We need 400 a year of an upright that stands on edge in a robot's base, two to a machine, at x ±83. It ties base plate, suspension shaft, electronics shelf and deck together.

Measure y rearward from the drive axle and z from the floor, in mm:
- Base plate's top at z 79, M6 screws from below at y −174 and −59.
- Shaft, 16 diameter, across at y −170, z 115. It must not turn or slide. Up to 170 N.
- Shelf's underside at z 188, M6 from above at y −117.
- Deck's underside at z 298, M6 from above at y −141, and at y −202 for the screen housing, which presses or pulls there with up to 650 N.

A scanner's slot crosses in front: between z 171 and 230 stay behind y −155. The deck must lie level on both uprights. Dry, indoors.

All the faces that matter lie in one plane's outline, so this is a plate on edge: 6061-T6, 12 thick, laser cut. The thickness leaves 3 on each side of an M6 thread in the edge. Sole and top are skimmed to 219 apart, because that height levels the deck. Bore and threads are then made from the sole.

From a foot 141 long, a column 22 wide rises at y −152 to −130, 3 clear of the scanner's limit. Above the slot an arm reaches forward to y −213 under the housing's screw. It is 46 deep at the column and 24 at its tip. 650 N at 61 from the column's middle gives 40 N m, or 41 MPa in the column's 22 x 12 section, far below yield.

The shelf rests on a step behind the column. A set screw from the front edge locks the shaft. A 44 square window takes out idle metal, and two 8.5 holes hold the plate for milling.

The model, in FreeCAD:

```python
"""Cheek, lying flat: x is the brief's y, y is the brief's z, and z runs through the thickness from the right face to the left."""

import FreeCAD as App
import Part
from FreeCAD import Vector

SKIRT_Z = 75
DECK_Z = 300
DECK_T = 2
SHELL_TOP = DECK_Z - DECK_T
PLATE_T = 4
PLATE_TOP = SKIRT_Z + PLATE_T
POST_THREAD = 16
POST_DRILL = 20
CHEEK_T = 12
CHEEK_REAR = -47
CHEEK_TOP = 163
CHEEK_TOE = (-188, 134)
COLUMN_Y, SEAT_Y, ARM_Y, ARM_H = (-152, -130), -108, -213, (24, 46)  # a cheek's column, its seat for the shelf, and its arm under the display housing
CHEEK_WINDOW, CHEEK_WINDOW_AT, CHEEK_FILLETS = (44, 44), (-110, 126), (4, 10)
SOLE_SCREWS, COLUMN_SCREW, SEAT_SCREW, ARM_SCREW = (-174, -59), -141, -117, -202
CHEEK_CLAMPS, CHEEK_CLAMP_D = [(-66, 116), (-160, 276)], 8.5  # holes by which a cheek is held for milling
PIVOT_Y = -170
PIVOT_Z = 115
PIVOT_D = 16
LEAD_IN = 0.5
SHELF_Z = 188


def round_off(blank, corners, radius):
    """Fillets the upright edges of the blank at these corners."""
    middles = [Vector(x, y, CHEEK_T / 2) for x, y in corners]
    edges = [e for e in blank.Edges if any(e.CenterOfMass.distanceToPoint(m) < 0.001 for m in middles)]
    return blank.makeFillet(radius, edges)


def holes(points, d):
    """Round holes through the cheek."""
    return [Part.makeCylinder(d / 2, CHEEK_T, Vector(x, y, 0)) for x, y in points]


def cheek_blank():
    """A cheek seen from the left."""
    (front, rear), sole, top = COLUMN_Y, PLATE_TOP, SHELL_TOP
    shoulder, step, seat, armpit, instep = (CHEEK_REAR, CHEEK_TOP), (SEAT_Y, CHEEK_TOP), (rear, SHELF_Z), (front, SHELL_TOP - ARM_H[1]), (front, CHEEK_TOE[1])
    points = [(CHEEK_TOE[0], sole), (CHEEK_REAR, sole), shoulder, step, (SEAT_Y, SHELF_Z), seat, (rear, top), (ARM_Y, top), (ARM_Y, SHELL_TOP - ARM_H[0]), armpit, instep, CHEEK_TOE]
    outline = Part.makePolygon([Vector(x, y, 0) for x, y in points + points[:1]])
    blank = Part.Face(outline).extrude(Vector(0, 0, CHEEK_T))
    blank = round_off(blank, [seat], CHEEK_FILLETS[0])
    blank = round_off(blank, [shoulder, step, armpit, instep, CHEEK_TOE], CHEEK_FILLETS[1])

    (width, height), (x, y) = CHEEK_WINDOW, CHEEK_WINDOW_AT
    window = Part.makeBox(width, height, CHEEK_T, Vector(x - width / 2, y - height / 2, 0))
    window = round_off(window, [(x + i * width / 2, y + j * height / 2) for i in (-1, 1) for j in (-1, 1)], CHEEK_FILLETS[1])
    return blank.cut([window] + holes(CHEEK_CLAMPS, CHEEK_CLAMP_D))


CHEEK_THREADS = [(y, PLATE_TOP, 1) for y in SOLE_SCREWS] + [(SEAT_SCREW, SHELF_Z, -1), (COLUMN_SCREW, SHELL_TOP, -1), (ARM_SCREW, SHELL_TOP, -1)]  # each one's mouth, and its way up or down

cheek = cheek_blank()
cheek = cheek.cut(holes([(PIVOT_Y, PIVOT_Z)], PIVOT_D))
cheek = cheek.cut(Part.makeCone(PIVOT_D / 2, PIVOT_D / 2 + LEAD_IN, LEAD_IN, Vector(PIVOT_Y, PIVOT_Z, CHEEK_T - LEAD_IN)))
cheek = cheek.cut(Part.makeCylinder(3, PIVOT_Y - CHEEK_TOE[0], Vector(PIVOT_Y, PIVOT_Z, CHEEK_T / 2), Vector(-1, 0, 0)))  # set screw
for y, z, way in CHEEK_THREADS:
    mouth, direction = Vector(y, z, CHEEK_T / 2), Vector(0, way, 0)
    cheek = cheek.cut(Part.makeCylinder(3, POST_THREAD, mouth, direction))
    cheek = cheek.cut(Part.makeCylinder(2.5, POST_DRILL, mouth, direction))

result = cheek.removeSplitter()
Part.show(result)
```
